In a helmet binocular each monocular's carriage slides sideways along one of these and rocks about it by 5° each way. The rod is pushed in through a 3 mm bore in the shelf's plastic end wall and on through a partition; measured inward from the wall's outer face, the wall ends at 1.9 mm and the partition lies from 38.6 to 40.9 mm. A brass bush, 22.6 mm long with a 3 mm bore, travels between them and comes as close as 37.8 mm. A lever sweeps across the outer face, so nothing may stand out there. The worst knock puts 180 N on the rod through the bush. Damp and sweat reach it, and 4,000 are needed yearly.

Spread along the bush in the middle of the 36.7 mm between the walls, 180 N bends a 2.97 mm rod to 180 × (36.7/4 − 22.6/8)/2.57 = 445 MPa. Bar of 420 stainless, sold hardened with a yield of 600 MPa, takes that and resists sweat. It is ground to one diameter, which gives the bush 0.03 mm of clearance.

The rod can't have a head, because it enters from outside and must stay below that face. It is held at the partition instead, by two standard E-clips, one on each side, in grooves 1.9 mm across and 0.55 wide. The clip on the bush's side has only 0.8 mm to live in, so it is a 0.5 mm one. The grooves lie next to the partition, where bending is small.

The length is 42.4 mm, which leaves the outer end 0.2 mm inside the wall. The inner end is tapered to find the second bore.

The part in CadQuery (millimetres):

```python
"""Guide rod. z runs inward from its outer end, which lies 0.2 inside the wall's outer face.
BAY_MID, BAY_IN and ROD_X are measured from the shelf's middle, 52 from that face."""

import cadquery as cq

BAY_MID = 10.9
BAY_IN = 13.5
ROD_D = 3
ROD_X = 51.8
ROD_L = 42.4
ROD_CLIP_D, ROD_CLIP_T, ROD_CLIPS = 1.9, 0.5, (BAY_IN + 0.55, BAY_MID + 0.1)  # DIN 6799 clips on both sides of the partition
ROD = [(ROD_D - 0.03, 0), (ROD_D - 0.03, ROD_L - 0.4), (ROD_D - 0.8, ROD_L)]
ROD_GROOVES = [(ROD_CLIP_D, ROD_X - x, ROD_X - x + ROD_CLIP_T + 0.05) for x in ROD_CLIPS]

body = (
    cq.Workplane("XZ")
    .polyline([(0, 0)] + [(d / 2, z) for d, z in ROD] + [(0, ROD_L)])
    .close()
    .revolve(360, (0, 0, 0), (0, 1, 0))
)

for d, start, end in ROD_GROOVES:
    groove = (
        cq.Workplane("XY", origin=(0, 0, start))
        .circle(ROD_D)
        .circle(d / 2)
        .extrude(end - start)
    )
    body = body.cut(groove)

result = body
```
